Cabinet side panel, upper front; one is needed on the left and one on the right, so 1200 a year. The space runs from y = 26.4 to 720 (from the cabinet's front) and z = 823 to 2029. The outer face lies 450 mm from the centreline and must show no fixings.

A 38.1 mm square post fills y = 26.4 to 64.5, with its outer face 11.9 mm inside the panel's. Rails along the top and bottom have M5 threads, 31 mm inside the outer face, at y = 120 and 500. The neighbouring panels above and below share these threads, and their edges form the seats at z = 2029 and 823. Another panel follows at y = 720. The frame is a weldment, so allow a millimetre of scatter. Indoors.

To keep the outside clean, the panel is held by its own top and bottom edges. Both fold in 40 mm as ledges that lie against the neighbours' edges at the rails, and an M5 screw from inside at each thread clamps both sheets. The holes are 7.5 mm, so flanged heads can take up the scatter along the rails and across them, but not in height. There the seats are 1206 mm apart, and a panel of that height would leave nothing for the powder coat or for rails that stand a millimetre too close. So it is 1.5 mm lower, at 1204.5: with the rails a millimetre too close, 0.5 mm is left for the coat. The screws draw the ledges onto their seats.

The front edge folds in only 11.5 mm, because the post's face is 11.9 mm in; the rear edge has the same fold. For the same reason the ledges are cut back at the front to 3 mm past the post.

Top and bottom are identical, so the same piece turned upside down fits the other side of the cabinet, and one part number covers all 1200. It is 1.52 mm steel, 693.7 x 1204.5, laser-cut, bent on four edges and powder coated.

The part in FreeCAD (millimetres):

```python
"""Front side. The origin is the middle of its outer face; +x points to the cabinet's front, +y into the cabinet, and +z up on the left side, down on the right."""

import math

import FreeCAD as App
import Part
from FreeCAD import Vector

SIDES = (-1, 1)  # bottom, top
SKIN = 1.52
TUBE = 38.1
PLAY = {4: 6.5, 5: 7.5, 6: 9, 10: 13}  # screw holes by thread size, wide enough under flanged heads to take up the scatter of the weldments
WIDTH = 900
DEPTH = 1270
Z_SPLIT = 823
Y_SEAM = 720
DOOR_D = 20
Z_HEAD = 2029
SLACK = 1.5  # left in height between the seats, for the powder coat and the scatter of the rails
X_IN, EDGE, LEDGE = 400, 11.5, 40
KEEPER_T = 6.35
X_POST, Y_FRAME = X_IN + TUBE / 2, DOOR_D + KEEPER_T
Y_FRONT = Y_FRAME + TUBE / 2
SIDE_SCREW_Y = (120, 500, DEPTH - 500, DEPTH - 120)


def channel(size, depth, length, t=SKIN):
    """Sheet with its face on y = 0 and a flange toward +y at both ends; inside radii are t."""
    a = size / 2
    k = t * (1 - math.sqrt(0.5))  # from the corner to the middle of a bend of radius t, along x and y

    def p(x, y):
        return Vector(x, y, -length / 2)

    edges = [
        Part.LineSegment(p(-a, depth), p(-a, 2 * t)),
        Part.Arc(p(-a, 2 * t), p(-a + 2 * k, 2 * k), p(-a + 2 * t, 0)),
        Part.LineSegment(p(-a + 2 * t, 0), p(a - 2 * t, 0)),
        Part.Arc(p(a - 2 * t, 0), p(a - 2 * k, 2 * k), p(a, 2 * t)),
        Part.LineSegment(p(a, 2 * t), p(a, depth)),
        Part.LineSegment(p(a, depth), p(a - t, depth)),
        Part.LineSegment(p(a - t, depth), p(a - t, 2 * t)),
        Part.Arc(p(a - t, 2 * t), p(a - t - k, t + k), p(a - 2 * t, t)),
        Part.LineSegment(p(a - 2 * t, t), p(-a + 2 * t, t)),
        Part.Arc(p(-a + 2 * t, t), p(-a + t + k, t + k), p(-a + t, 2 * t)),
        Part.LineSegment(p(-a + t, 2 * t), p(-a + t, depth)),
        Part.LineSegment(p(-a + t, depth), p(-a, depth)),
    ]
    profile = Part.Face(Part.Wire([e.toShape() for e in edges]))
    return profile.extrude(Vector(0, 0, length))


def pan(w, h, edge, ledge, t=SKIN):
    """A panel with its face on y = 0 and flanges toward +y: edge deep at the sides, ledge deep at bottom and top."""
    sides = channel(w, edge, h - 4 * t, t)
    ends = channel(h, ledge, w - 4 * t, t)
    ends.rotate(Vector(0, 0, 0), Vector(0, 1, 0), 90)
    return sides.fuse(ends).removeSplitter()


y0 = Y_FRAME
y1 = Y_SEAM
z0 = Z_SPLIT
z1 = Z_HEAD

middle, half = (y0 + y1) / 2, (z1 - z0 - SLACK) / 2
panel = pan(y1 - y0, 2 * half, EDGE, LEDGE)

# the ledges clear the front post
post = Y_FRONT + TUBE / 2 + 3
for s in SIDES:
    notch = Part.makeBox(
        post - y0, LEDGE - EDGE, SKIN, Vector(middle - post, EDGE, s * (half - SKIN / 2) - SKIN / 2)
    )
    panel = panel.cut(notch)

# screw holes through both ledges
screws = [
    Part.makeCylinder(PLAY[5] / 2, z1 - z0, Vector(middle - y, WIDTH / 2 - X_POST, -half))
    for y in SIDE_SCREW_Y
    if y0 < y < y1
]
result = panel.cut(screws).removeSplitter()
Part.show(result)
```
